We need the top plate of a trailer adapter's pedestal. A car socket's sprung lid, dished and 50 mm inside, comes to rest on it and should cup it. The adapter's own lid, swung up in front, stops against its front edge.

Take the centre of the pedestal's round back, in the plane of its flat top, as datum. The pedestal has a round back of 17.6 mm radius. Two upright cheeks end at the top plane, 1 mm ahead of the datum. Their inner faces stand 7.95 mm either side of the centreline at 5.6 mm behind the datum, and close in by 0.6° each toward the back. From there the pedestal's front slopes down and forward, 17° from square to its top, and leaves its pockets open; cover their sides for about 9 mm down.

A hand turning the adapter may push sideways on the plate with 85 N. It must stay on for good, in spray, from −40 to +85 °C. Volume: 200,000 a year.

The vehicle's lid sets the diameter: 45.4 mm enters a 50 mm dish with 2.3 mm to spare all round. The plate is 3.2 mm thick, with a top sunk by 1 mm inside a 32 mm circle.

It is moulded in PA6-GF30 in two halves, parted at the plate's underside, and the tabs and spigot below it are drafted to draw one way. The tabs' outer faces are plain: each tab has steel on both sides and can't spring clear of it, so even a dimple 0.2 mm deep would be an undercut. A ring spigot, 15.6 mm across and 2 mm high, drops between the cheeks and locates the disc sideways. Nothing stops it sliding forward, and the round ring lets it turn, so the welding nest must hold it fore and aft and keep it straight.

Two tongues, each 12 mm long and 1.2 mm deep, overlap the cheeks by 0.2 mm. That lap melts in an ultrasonic weld, so no screws are needed. Against 85 N the two joints offer 2 × 12 × 1.2 = 29 mm², about 3 MPa.

Two pointed tabs, 1.8 mm thick, carry the pedestal's round on in front and cover the pockets' sides. Their rear edges follow the 17° slope.

The part in OpenSCAD (millimetres):

```openscad
// Support disc. The origin is the centre of the plate's top, 3.2 mm above the datum; x points forward, z up.

$fn = 192;
eps = 0.01;

DRAFT = 0.6;
WELD_LAP = 0.2;  // shear joints, drawn as moulded: the lap melts in the ultrasonic weld
WELD_DEPTH = 1.2;
PEDESTAL_R = 17.6;
SLANT = 30;
CHEEK_IN = 8.1;
DISC_R = 22.7;
DISC_T = 3.2;
DISC_TILT = 13;
DISC_X = -8.7;
RECESS_R = 16;
RECESS_DEPTH = 1;
TAB_T = 1.8;
TAB_TIP = [4.6, -12.1];
TAB_END_X = 16.3;
SPIGOT_R = 7.8;  // locates the disc between the cheeks
SPIGOT_X = -7.4;
SPIGOT_H = 2;
SPIGOT_T = 1.2;
TONGUE_L = 12;  // welded to the cheeks
TONGUE_X = -5.6;

// What a drafted wall gains over this length.
function lean(length) = abs(length) * tan(DRAFT);

// Arc of radius r that rounds corner b on the way from a to c.
function rounded(a, b, c, r, steps = 16) =
    let (
        u = (a - b) / norm(a - b),
        v = (c - b) / norm(c - b),
        half = acos(u * v) / 2,
        centre = b + (u + v) / norm(u + v) * r / sin(half),
        from = b + u * r / tan(half) - centre,
        start = atan2(from[1], from[0]),
        sweep = sign(cross(b - a, c - b)) * (180 - 2 * half)
    )
    [for (i = [0 : steps])
        let (angle = start + sweep * i / steps)
        centre + r * [cos(angle), sin(angle)]];

// A round wall under the plate, both sides drafted.
module ring(r, thickness, height) {
    bottom = -DISC_T - height;
    rotate_extrude()
        polygon([
            [r - thickness, -DISC_T + eps],
            [r, -DISC_T + eps],
            [r, -DISC_T],
            [r - lean(height), bottom],
            [r - thickness + lean(height), bottom],
            [r - thickness, -DISC_T]
        ]);
}

tip_x = TAB_TIP[0];
tip_z = TAB_TIP[1];

// Two pointed tabs carry the pedestal's round on in front
module tab() {
    front = [TAB_END_X, -DISC_T];
    back = [tip_x + (tip_z + DISC_T) * tan(SLANT - DISC_TILT), -DISC_T];
    rotate([90, 0, 0])
        linear_extrude(height = 2 * DISC_R, center = true)
            polygon(concat(
                rounded(back, TAB_TIP, front, 0.3),
                [front, front + [0, eps], back + [0, eps], back]
            ));
}

module tabs() {
    intersection() {
        ring(PEDESTAL_R, TAB_T, -tip_z);
        tab();
    }
}

// Plate with its sunk top
module plate() {
    bottom_edge = [DISC_R, -DISC_T];
    outer_edge = [DISC_R - lean(DISC_T), 0];
    inner_edge = [RECESS_R, 0];
    recess_edge = [RECESS_R - 0.2, -RECESS_DEPTH];
    rotate_extrude()
        polygon(concat(
            [[0, -DISC_T], bottom_edge],
            rounded(bottom_edge, outer_edge, inner_edge, 0.4),
            rounded(outer_edge, inner_edge, recess_edge, 0.4),
            [recess_edge, [0, -RECESS_DEPTH]]
        ));
}

module spigot() {
    translate([SPIGOT_X, 0, 0])
        ring(SPIGOT_R, SPIGOT_T, SPIGOT_H);
}

// Two tongues are the shear joint with the cheeks
across = CHEEK_IN - lean(DISC_X + TONGUE_X) + WELD_LAP - SPIGOT_T / 2;

module tongues() {
    for (side = [-1, 1])
        translate([TONGUE_X, side * across, -DISC_T - WELD_DEPTH])
            rotate([0, 0, side * DRAFT])
                translate([-TONGUE_L / 2, -SPIGOT_T / 2, 0])
                    cube([TONGUE_L, SPIGOT_T, WELD_DEPTH + eps]);
}

union() {
    plate();
    tabs();
    spigot();
    tongues();
}
```
